Behind the turret of a palletizing arm, a gas spring needs an anchorage. Datum: the turret's milled rear face, centred on the spring; x level, y up, z out to the rear.

- Four M12 threads at x = ±27, y = ±76. The face has an opening of x ±45, y −55 to 58.
- The spring's eye is 28 wide and 76 across, and its pin's axis lies along x at z = 41. A spacer 50 across and 30 long on each side makes the eye up to a width of 88.
- Pin: 40 mm, 158 long under a head of 82 × 8, held by an M8 screw 30 from its centre. It goes in from +x and must come out again.
- Accessories need two M6 threads in the outer face at −x, 27 to either side of the pin's axis.
- The spring pushes to the rear with up to 25 kN, and swings a little up and down.
- The spring is mounted first; this part then goes on over its eye from behind.
- 500 a year.

The push goes to the rear, so it tries to pull the bracket off the turret: 25 kN over four M12 screws is 6.3 kN each. But the ears pull about 64 mm from the middle and the screws hold at 27, so the frame heels on the turret between them, which brings it to about 6.3 × 64 / 27 = 15 kN each. That is still well within their strength: an M12 of class 12.9 has a proof load of 82 kN. It has to pass over the spring's eye, so the part is a 26 mm frame with a 90 mm wide window and an ear on each side of it.

Each ear is about 40 mm wide, to support the pin over a long seat, and has a broad foot on the frame. Behind the pin's bore about 22 mm of iron remains.

Ductile iron suits the pull. Ears and window all draw one way, so it is sand cast without cores. The mounting face is milled, and the bore goes through both ears in line. It stops about 7.5 mm short of the far outer face, which keeps dirt out; a 9 mm hole there lets a drift push the pin back out. The near ear's face is milled for the pin's head and tapped M8 beside the bore. An ear cast no wider than the far one would give the milling too little to take there: with its draft it would stand only about 0.5 mm proud at the bore's height, and above z = 58 it would fall short, by 0.6 mm at the top of the head. So ear and frame are cast 3 mm further out on that side, and the seat is milled back to x = 83, which takes about 3.5 mm at the bore's height and 2.4 mm at the top of the head. The frame ends at x = 88, so the milling of the mounting face runs out past it, to x = 90; if it stopped at x = 87, a strip would stay 3 mm proud and the bracket wouldn't lie flat.

CAD program (FreeCAD, mm):

```python
"""Balancer bracket."""

import math
import FreeCAD as App
import Part
from FreeCAD import Vector

STOCK = 3
DRAFT = 1.5
LEAD_IN = 1
PITCH = {3: 0.5, 4: 0.7, 5: 0.8, 6: 1, 8: 1.25, 10: 1.5, 12: 1.75, 16: 2, 20: 2.5}
TAP_DRILL = {3: 2.5, 4: 3.3, 5: 4.2, 6: 5, 8: 6.8, 10: 8.5, 12: 10.2, 16: 14, 20: 17.5}
CLEAR = {3: 3.4, 4: 4.5, 5: 5.5, 6: 6.6, 8: 9, 10: 11, 12: 13.5, 16: 17.5, 20: 22}
COUNTERBORE = {5: 10, 6: 11, 8: 14, 10: 18, 12: 20, 16: 26}
DISC_D = 82
SLOT_Z = (122, 212)
X = Vector(1, 0, 0)
Z = Vector(0, 0, 1)


def rectangle(x0, x1, y0, y1, r, z):
    """A closed wire with rounded corners at height z."""
    return Part.Wire([
        Part.makeLine(Vector(x0 + r, y0, z), Vector(x1 - r, y0, z)),
        Part.makeCircle(r, Vector(x1 - r, y0 + r, z), Z, 270, 360),
        Part.makeLine(Vector(x1, y0 + r, z), Vector(x1, y1 - r, z)),
        Part.makeCircle(r, Vector(x1 - r, y1 - r, z), Z, 0, 90),
        Part.makeLine(Vector(x1 - r, y1, z), Vector(x0 + r, y1, z)),
        Part.makeCircle(r, Vector(x0 + r, y1 - r, z), Z, 90, 180),
        Part.makeLine(Vector(x0, y1 - r, z), Vector(x0, y0 + r, z)),
        Part.makeCircle(r, Vector(x0 + r, y0 + r, z), Z, 180, 270),
    ])


def slab(x0, x1, y0, y1, r, parting, end):
    """A rounded rectangle drafted from the parting to the end."""
    d = abs(end - parting) * math.tan(math.radians(DRAFT))
    return Part.makeLoft([
        rectangle(x0, x1, y0, y1, r, parting),
        rectangle(x0 + d, x1 - d, y0 + d, y1 - d, r - d, end),
    ], True, True)


def tapped(at, direction, d, depth, spare=3):  # spare: pitches of drilled hole under the tap
    return [
        Part.makeCylinder(d / 2, depth, at, direction),
        Part.makeCylinder(TAP_DRILL[d] / 2, depth + spare * PITCH[d], at, direction),
    ]


BRACKET_BOLTS = [(27, 76), (-27, 76), (-27, -76), (27, -76)]
BRACKET_T, EAR_W, EYE_Z, BALANCER_PIN_D, BALANCER_PIN_L, KEEPER_R = 26, 40, 41, 40, 158, 30
EAR_Y, EAR_SHOULDER, EAR_APEX, EAR_R = 66, 28, 104, 40
SLOT_HALF = (SLOT_Z[1] - SLOT_Z[0]) / 2
BRACKET_PIN = Vector(SLOT_HALF + EAR_W - 2, 0, EYE_Z)
BRACKET_EAR_FACE = Vector(-SLOT_HALF - EAR_W + 1, 0, EYE_Z)

# side view of the ears, with a round top
half = math.atan2(EAR_Y, EAR_APEX - EAR_SHOULDER)
tangent = EAR_R / math.tan(half)
ty, tz = tangent * math.sin(half), EAR_APEX - tangent * math.cos(half)
top = EAR_APEX - EAR_R / math.sin(half) + EAR_R
sides = Part.makePolygon([
    Vector(-100, -ty, tz),
    Vector(-100, -EAR_Y, EAR_SHOULDER),
    Vector(-100, -EAR_Y, 10),
    Vector(-100, EAR_Y, 10),
    Vector(-100, EAR_Y, EAR_SHOULDER),
    Vector(-100, ty, tz),
])
crown = Part.Arc(Vector(-100, ty, tz), Vector(-100, 0, top), Vector(-100, -ty, tz)).toShape()
ear_profile = Part.Face(Part.Wire(sides.Edges + [crown])).extrude(X * 200)

ears = []
for x, stock in ((SLOT_HALF, STOCK), (-SLOT_HALF - EAR_W + 1, 0)):  # the near ear is milled for the pin's head
    ears.append(slab(x, x + EAR_W - 1 + stock, -68, 68, 5, 20, 90).common(ear_profile))

# as far out as the near ear, which must draw
plate = slab(-SLOT_HALF - EAR_W, SLOT_HALF + EAR_W + STOCK, -98, 93, 12, 0, BRACKET_T)
plate = plate.makeFillet(3, [e for e in plate.Edges if e.CenterOfMass.z > BRACKET_T - 0.01])
slot = slab(-SLOT_HALF, SLOT_HALF, -55, 58, 10, 35, -10)
bracket = plate.cut(slot).multiFuse(ears).removeSplitter()

cuts = []

# mounting screws
for x, y in BRACKET_BOLTS:
    cuts.append(Part.makeCylinder(CLEAR[12] / 2, BRACKET_T, Vector(x, y, 0)))
    cuts.append(Part.makeCylinder(COUNTERBORE[12] / 2, 2, Vector(x, y, BRACKET_T - 2)))

# pin head face
cuts.append(Part.makeCylinder((DISC_D + 8) / 2, STOCK + 3, BRACKET_PIN, X))

# pin bore, with a lead-in
cuts.append(Part.makeCylinder(BALANCER_PIN_D / 2, BALANCER_PIN_L + 1, BRACKET_PIN, -X))
cuts.append(Part.makeCone(BALANCER_PIN_D / 2 + LEAD_IN, BALANCER_PIN_D / 2, LEAD_IN, BRACKET_PIN, -X))

# knock-out hole
cuts.append(Part.makeCylinder(9 / 2, 9, BRACKET_EAR_FACE, X))

# accessory holes
for y in (-27, 27):
    cuts += tapped(BRACKET_EAR_FACE + Vector(0, y, 0), X, 6, 10)

# keeper screw
cuts += tapped(BRACKET_PIN + Vector(0, KEEPER_R, 0), -X, 8, 17)

for tool in cuts:
    bracket = bracket.cut(tool)

result = bracket.removeSplitter()
Part.show(result)
```
